This part holds a frameless wheel motor and carries the wheel. Take z outward along the axle from the floor of the side plate's recess (96 mm H8, 1.5 deep).

- Side plate: six M5 screws on an 86 mm circle, two of them level with the axle. Frame bolts at radius 59, 25° and 42.5° from the horizontal in each quadrant, need room for a socket 16 mm in outside diameter.
- Stator: 76 mm across, z 6.5 to 19.5; windings 72 mm across, z 2 to 24.
- Rotor bearing 12 x 21 x 5 from z 25.5, plus 0.6 mm for a wave washer.
- Two wheel bearings 85 x 110 x 13, from z 40.5 and 65.4. The wheel's inner lip begins at z 37.5.
- Reducer, 64 mm across and 44.5 long, entering from outside; its 92 mm flange has eight M4 screws on 75 mm.

The wheel load is 4.9 kN at z 60.5. The motor's heat must reach the air. We need 400 a year.

The wheel's moment at the foot is 4.9 kN × 60.5 mm = 297 N m. On a ring of 96 and 76 mm that is about 6 MPa, so 6061-T6 is ample, and it conducts the stator's heat well. The part is turned, milled and anodised. Stator bore, bearing seat and register are cut in one chucking, which keeps the rotor true to the plate.

Four grooves, 3 mm wide and cut from 104 to 96 mm, form the fins. Scallops 1.5 mm deep let the socket pass. The fins end at z 35.5, 2 mm short of the turning lip. A 7.5 mm web holds the rotor bearing.

Beyond a 92 mm shoulder the spindle is 85 mm outside and 64 inside, a 10.5 mm wall that has room for the M4 threads. It ends at z 78.5, 0.1 mm past the second bearing, so the reducer's flange retains the inner rings without squeezing them.

The part in CadQuery (millimetres):

```python
"""Motor housing. Its outer end is the wheel's spindle; the reducer lies in that, and its flange retains the wheel bearings."""

import math
import cadquery as cq

PITCH = {2.5: 0.45, 3: 0.5, 4: 0.7, 5: 0.8, 6: 1, 8: 1.25}
TAP_DRILL = {2.5: 2.05, 3: 2.5, 4: 3.3, 5: 4.2, 6: 5, 8: 6.8}
DRILL_POINT, LEAD_IN = 140, 0.5
WHEEL_W = 50
TRACK = 262
WHEEL_AT = (TRACK - WHEEL_W) / 2
CORE_SEAT_AT = 5
WHEEL_BEARING = (85, 110, 13)  # 61817, one on each side of the tread's crown
FRAME_Y = 64
SIDE_T = 8
BOLT_ANGLES = (25, 42.5)
RECESS, HOUSING_L, HOUSING_D, FIN_D = 1.5, 78.5, 96, 104
HOUSING_AT = FRAME_Y + SIDE_T - RECESS
FINS_FROM, FINS_TO, GROOVE_AT, GROOVE_W, GROOVE_PITCH, GROOVES = 2, 35.5, 13.5, 3, 5.5, 4
SCALLOP_D, SCALLOP_DEPTH = 20, 1.5  # room for a socket on each frame bolt
SPINDLE_AT, SPINDLE_SHOULDER_D = WHEEL_AT + CORE_SEAT_AT - HOUSING_AT, 92
HOUSING_PCD, HOUSING_SCREWS = 86, 6
STATOR_D = 76
STACK_AT = 6.5
STACK_L = 13
END_TURN_D = 72
WEB_AT, WEB_T, WEB_HOLE = 25.5, 7.5, 18
SMALL_BEARING = (12, 21, 5)  # 6801
END_FLOAT = 0.6
REDUCER_D = 64
REDUCER_PCD = 75


def polar(r, angle):
    return r * math.cos(math.radians(angle)), r * math.sin(math.radians(angle))


def circle_of(count, pcd, start=0):
    return [polar(pcd / 2, start + 360 * k / count) for k in range(count)]


def corners(x, y):
    return [(x, y), (-x, y), (-x, -y), (x, -y)]


def at(points, z, flip=False):
    """Places on the level z, with their own z up or, flipped, down."""
    return [cq.Location((x, y, z), (180 * flip, 0, 0)) for x, y in points]


HOUSING_HOLES = circle_of(HOUSING_SCREWS, HOUSING_PCD)
REDUCER_HOLES = circle_of(8, REDUCER_PCD, 22.5)


def turned(profile):
    """A turned piece, from (diameter, z)."""
    points = [(d / 2, z) for d, z in profile]
    return cq.Workplane("XZ").polyline(points).close().revolve(360, (0, 0, 0), (0, 1, 0))


def chamfered(*points):
    """A profile of (diameter, z); a third figure breaks that corner."""
    out = []
    for k, (d, z, *size) in enumerate(points):
        for other in (points[k - 1], points[(k + 1) % len(points)]) if size else ():
            share = size[0] / math.hypot((other[0] - d) / 2, other[1] - z)
            out.append((d + (other[0] - d) * share, z + (other[1] - z) * share))
        if not size:
            out.append((d, z))
    return out


def drill_depth(size, thread):
    return thread + 2 * PITCH[size]


def point_length(d):
    return d / 2 / math.tan(math.radians(DRILL_POINT / 2))


def blind_hole(d, depth, drill, drilled):
    """The room of a hole that enters at z = 0 toward -z: finished to d, and drilled on to a point."""
    steps = [(d, -depth), (drill, -depth)] if drill < d else []
    return turned([(0, 0), (d, 0), *steps, (drill, -drilled), (0, -drilled - point_length(drill))])


def tap_holes(body, places, size, thread):
    room = blind_hole(size, thread, TAP_DRILL[size], drill_depth(size, thread)).val()
    return body.cut(cq.Workplane().newObject([room.moved(place) for place in places]))


FIN_GROOVES = [GROOVE_AT + GROOVE_PITCH * k for k in range(GROOVES)]
SEAT_FLOOR, REGISTER_D = WEB_AT + SMALL_BEARING[2] + END_FLOAT, HOUSING_D - 0.03
HOUSING_PROFILE = chamfered(
    (STATOR_D, 0, LEAD_IN), (REGISTER_D, 0, LEAD_IN), (REGISTER_D, FINS_FROM), (FIN_D, FINS_FROM, LEAD_IN),
    *[p for z in FIN_GROOVES for p in ((FIN_D, z), (HOUSING_D, z), (HOUSING_D, z + GROOVE_W), (FIN_D, z + GROOVE_W))],
    (FIN_D, FINS_TO, LEAD_IN), (SPINDLE_SHOULDER_D, FINS_TO), (SPINDLE_SHOULDER_D, SPINDLE_AT), (WHEEL_BEARING[0] - 0.03, SPINDLE_AT),
    (WHEEL_BEARING[0] - 0.03, HOUSING_L, LEAD_IN), (REDUCER_D, HOUSING_L, LEAD_IN), (REDUCER_D, WEB_AT + WEB_T), (WEB_HOLE, WEB_AT + WEB_T),
    (WEB_HOLE, SEAT_FLOOR), (SMALL_BEARING[1], SEAT_FLOOR), (SMALL_BEARING[1], WEB_AT, LEAD_IN),
    (END_TURN_D + 1, WEB_AT), (END_TURN_D + 1, STACK_AT + STACK_L), (STATOR_D, STACK_AT + STACK_L))
HOUSING_THREAD, REDUCER_THREAD = 11.5, 9.5

housing = turned(HOUSING_PROFILE)
for angle in BOLT_ANGLES:
    scallops = corners(*polar((FIN_D + SCALLOP_D) / 2 - SCALLOP_DEPTH, angle))
    housing = housing.cut(cq.Workplane().pushPoints(scallops).circle(SCALLOP_D / 2).extrude(FINS_TO))
housing = tap_holes(housing, at(HOUSING_HOLES, 0, flip=True), 5, HOUSING_THREAD)
housing = tap_holes(housing, at(REDUCER_HOLES, HOUSING_L), 4, REDUCER_THREAD)

result = housing
```
